A jointed arm turns by hand through 90° on a fixed upright journal, which is the part wanted here. It stands on a steel plate, the datum for heights, round an M5 stud that rises to 37 mm. The arm's plastic hub has a bore that tapers from 12.5 mm at height 0.5 to 12.0 mm at height 24. There a 2.5 mm floor with an 8 mm hole rests on the journal. Above the floor comes a wave washer, 8.4 x 16 mm, that must be held at 1 mm height to give 50 N, under a large M5 washer, 15 mm across, and a lock nut. The arm's worst tipping moment is 1.1 N m. Spilled salt solution reaches the part. We need 3,000 a year.

The nut must clamp hard while the hub still turns. So the post carries the clamping force itself, and its length sets the wave washer's gap: 24 mm to the shoulder, 2.5 for the hub's floor and 1 for the washer make 27.5 mm.

The journal tapers from 12.3 to 11.8 mm, like the hub's bore, which leaves 0.2 mm of play over the whole height. A straight journal would touch only near the top and let the arm rock. The neck is 7.8 mm in the 8 mm hole, and a 5.2 mm bore passes the stud.

With 1.1 N m on the arm, the 12.3 mm foot stays closed if the clamping force exceeds 1,100 / 1.8 = 610 N, where 1.8 mm is the foot's core radius. An M5 nut gives about 2,000 N at 2 N m, but the lock nut's ring can use up over 1 N m by itself. So the torque that turns the nut before it seats is measured, and the 2 N m is added to it.

It is specified in 303 stainless bar, which cuts freely, but the sulphides that make it do so let salt pit it, so it misses the need to stand spills. The material must change to 316L, which stands splashes of salt solution without plating. The 0.3 mm chamfers lead the hub on.

The model, in OpenSCAD:

```openscad
// Post.

$fn = 96;

WALL = 2.5;
PLAY = 0.2;
SWIVEL_GAP = 0.5;
SWIVEL_BORE = 12;
NECK_BORE = 8;
CUP_Z = 23.5;
POST_D = SWIVEL_BORE - PLAY;
NECK_D = NECK_BORE - PLAY;
POST_BORE = 5.2;
POST_CHAMFER = 0.3;
WAVE_T = 1;
POST_STEP = SWIVEL_GAP + CUP_Z;
POST_H = POST_STEP + WALL + WAVE_T;
POST_FOOT = POST_D + 0.5;

module post() {
    // radius of the tapered body where its top chamfer starts
    chamfer_r = POST_D / 2 + (POST_FOOT - POST_D) / 2 * POST_CHAMFER / POST_STEP;

    rotate_extrude()
        polygon([
            [POST_BORE / 2, 0],
            [POST_FOOT / 2, 0],
            [chamfer_r, POST_STEP - POST_CHAMFER],
            [POST_D / 2 - POST_CHAMFER, POST_STEP],
            [NECK_D / 2, POST_STEP],
            [NECK_D / 2, POST_H - POST_CHAMFER],
            [NECK_D / 2 - POST_CHAMFER, POST_H],
            [POST_BORE / 2, POST_H]
        ]);
}

post();
```
